We need a stop for each side of the battery in a small tracked vehicle: two a vehicle, 240 a year. The battery weighs 20 kg and is 200 mm long and 330 mm wide. It stands between two steel ribs 204 mm apart, which are welded to the floor. Measure from the middle of the battery and from the ribs' top edges. The stop's face belongs 167 mm out, which leaves the battery 2 mm of play. The side wall is 228 mm out. A strap over the battery ends in a flat foot on each side, from 167 to 191 mm out and 1.5 mm above the ribs' tops. Its M6 screw comes down 181 mm out, midway between the ribs, and is undone at each battery change. Jolts reach 3 g, so the battery can push sideways with 590 N. The hull is painted and may get damp.

One piece has to hold the battery sideways and anchor its strap. An angle does both: one leg hangs beside the battery, and the other lies level under the strap's foot. I saw it from 25 × 25 × 3 mm stock in S235, 204 mm long, so that it fits between the ribs and welds to both.

With 590 N spread along it, the bending moment is 590 × 204 / 8 = 15 Nm. At the screw's hole the section modulus is about 340 mm³, which gives 44 MPa.

The level leg is 3 mm thick and would hold only three turns of an M6 thread, too few for a screw that is undone often. It gets a 9 mm hole for a rivet nut instead, whose 1.5 mm head also sets the height of the strap's foot. The hole is 14 mm from the angle's outer corner, midway between the upright leg and the free edge.

CAD program (build123d, mm):

```python
"""Battery stop, drawn upside down: z points down from the ribs' tops.

y points outward from the stop's face, 167 mm from the battery's middle, and x = 0 is midway between the ribs.
"""

from build123d import *

STANDING = (Align.CENTER, Align.CENTER, Align.MIN)
RIVET_NUT = {6: (9, 13, 23.5, 6.5, 19), 8: (11, 15, 26.5, 7.5, 21)}  # closed end: hole, head, length, and the thread's ends under the top
BATTERY = (200, 330, 240)
BAY = BATTERY[0] / 2 + 2
BATTERY_STOP, STRAP_HOLE = (25, 25, 3), 14  # angle between the ribs: legs, wall


def drill(plane, points, diameter, depth):
    """Holes from a plane, along its normal."""
    with Locations(*(plane.location * Pos(p) for p in points)):
        Cylinder(diameter / 2, depth, align=STANDING, mode=Mode.SUBTRACT)


def outline(points, plane=Plane.XZ):
    with BuildSketch(plane) as sketch:
        Polygon(*points, align=None)
    return sketch.sketch


def angle_section(width, height, wall):
    return outline([(0, 0), (width, 0), (width, wall), (wall, wall), (wall, height), (0, height)], Plane.YZ)


with BuildPart() as part:
    extrude(angle_section(*BATTERY_STOP), BAY, both=True)
    drill(Plane.XY, [(0, STRAP_HOLE)], RIVET_NUT[6][0], BATTERY_STOP[2])

result = part.part
```
